A track's idler wheel is a hub with a plain guide ridge in the middle and a toothed ring on each side. Design the ring, one shape for both sides. Zero is the ridge's side face.

The hub's seat is 38.07 mm in diameter; its outermost 2.5 mm, ending at 6.75 mm, is only 37.95 mm. A 2 mm pin at 21 mm radius stands 6.25 mm out of the ridge, and the teeth of both rings must line up by it. The belt is HTD 8M, for 20 teeth, and its edge lies at 6.75 mm. A fixed fork plate follows at 9.35 mm.

The belt pulls on the wheel with 100 N, half on each ring, and no torque passes through. Grit and water are normal. 160 a year.

With no torque and only 50 N to carry, the ring can be thin and needs no screws. It is 6.75 mm wide, flush with the belt's edge, and milled from 6061-T6 tube, which wastes little metal on a part that is mostly hole.

The bore is 38 mm. It turns freely on the seat's 37.95 mm lead, so the fitter can find the pin first. Then it is pressed on with 0.07 mm of interference. That stretches the ring by at most 0.07 / 38, about 127 MPa, well below the yield of 6061-T6.

The tooth gaps are 3.55 mm deep and leave 2.2 mm of metal over the bore. The pin hole, 2.1 mm wide, would cut through there, so it sits in the root of a tooth. It lies on that tooth's centre line, so the ring is symmetric about it, and the same ring fits either side of the hub with its teeth in line.

The model, in OpenSCAD:

```openscad
// Idler rim. z = 0 lies against the hub's guide ridge.

$fn = 96;

BELT_W = 25;
PULLEY_TEETH = 20;
PULLEY_R = 49.56 / 2;
GAP_R = 2.7;
GAP_DEPTH = 3.55;  // deep enough for the standard's tooth
TIP_R = 0.9;
GUIDE_W = 11.5;
HUB_D = 38;
RIM_W = (BELT_W - GUIDE_W) / 2;
CLOCK_PIN_R = 21;
LEAD_IN = 0.3;
eps = 0.01;

// Through hole up from z = 0; mouth is the diameter of its 90 degree countersink or lead-in.
module hole(d, depth, mouth) {
    rotate_extrude()
        polygon([
            [0, -eps],
            [mouth / 2 + eps, -eps],
            [d / 2, (mouth - d) / 2],
            [d / 2, depth + eps],
            [0, depth + eps]
        ]);
}

// 20 teeth for an HTD 8M belt; a tooth points along X.
module pulley_outline() {
    offset(r = TIP_R) offset(delta = -TIP_R)
        difference() {
            circle(PULLEY_R, $fn = 360);
            for (i = [0 : PULLEY_TEETH - 1])
                rotate((i + 0.5) * 360 / PULLEY_TEETH)
                    translate([PULLEY_R - GAP_DEPTH + GAP_R, 0])
                        circle(GAP_R);
        }
}

CLOCK_PIN = [-CLOCK_PIN_R, 0];

difference() {
    linear_extrude(RIM_W) pulley_outline();

    // seat on the hub
    hole(HUB_D, RIM_W, HUB_D + 2 * LEAD_IN, $fn = 360);

    // clocking pin
    translate(CLOCK_PIN) hole(2.1, RIM_W, 2.5);
}
```
